Toy drumsticks made of a springy coil need a solid end that strikes a cymbal.

- The coil is close-wound from 0.35 mm steel wire. It is 2.6 mm across, but may come up to 0.15 mm smaller. Its last 2 mm may be used for the joint.
- The tip must go on by hand, whatever the coil's size, and then stay on against a 5 N pull.
- It strikes a 0.4 mm sheet-steel cymbal up to twice a second, on its side or its end, and must not cut into it.
- It should look like the bead of a drumstick, about twice as thick as the coil.
- Indoors, unpainted.
- Each toy has two, so 100,000 a year.

A press fit cannot cover 0.15 mm of spread in the coil, so the tip is crimped. It is turned with a 2.7 mm hole, which passes over the largest coil. The collar round it is then squeezed until the hole is 2.4 mm, smaller than the smallest coil at 2.45 mm. Near its bottom the hole stays at 2.7 mm, so the last turn sits behind a narrower mouth.

Annealed C260 brass suits this because it is ductile enough to crimp, softer than the steel cymbal and presentable without paint.

The crimped collar is 3.7 mm across and 2 mm long, with 0.65 mm of wall. Beyond it the tip widens to 5 mm and rounds off to a 2 mm flat end, so no sharp edge meets the cymbal. It is 5 mm long in all. The pull of 5 N is to be tested.

CAD program (FreeCAD, mm):

```python
"""Stick tip."""

import math
import FreeCAD as App
import Part
from FreeCAD import Vector

EDGE_BREAK = 0.3
DRILL_POINT = 1 / math.tan(math.radians(59))
TIP_D, TIP_L, TIP_COLLAR_D, TIP_COLLAR_L, TIP_CREST, TIP_END_D, TIP_ARC = 5.0, 5.0, 3.7, 2.0, 3.6, 2.0, 2.6
TIP_DRILL, TIP_HOLE, TIP_HOLE_L = 2.7, 2.4, 2.0  # as drilled, and as crimped onto the coil
TIP_OPEN_D = round(math.sqrt(TIP_COLLAR_D**2 + TIP_DRILL**2 - TIP_HOLE**2), 2)
crimped = True

hole, collar = (TIP_HOLE / 2, TIP_COLLAR_D / 2) if crimped else (TIP_DRILL / 2, TIP_OPEN_D / 2)
end = Vector(TIP_END_D / 2, 0, TIP_L)
crest = Vector(TIP_D / 2, 0, TIP_CREST)
outline = Part.makePolygon([
    end,
    Vector(0, 0, TIP_L),
    Vector(0, 0, TIP_HOLE_L + DRILL_POINT * TIP_DRILL / 2),
    Vector(TIP_DRILL / 2, 0, TIP_HOLE_L),
    Vector(hole, 0, TIP_HOLE_L - EDGE_BREAK),
    Vector(hole, 0, 0),
    Vector(collar, 0, 0),
    Vector(collar, 0, TIP_COLLAR_L),
    crest,
])

# the nose bulges outwards from the chord between crest and end
chord = end - crest
sagitta = TIP_ARC - math.sqrt(TIP_ARC**2 - (chord.Length / 2) ** 2)
outwards = Vector(chord.z, 0, -chord.x).normalize()
nose = Part.Arc(crest, (crest + end) * 0.5 + outwards * sagitta, end).toShape()

profile = Part.Face(Part.Wire(outline.Edges + [nose]))
result = profile.revolve(Vector(0, 0, 0), Vector(0, 0, 1), 360)
Part.show(result)
```
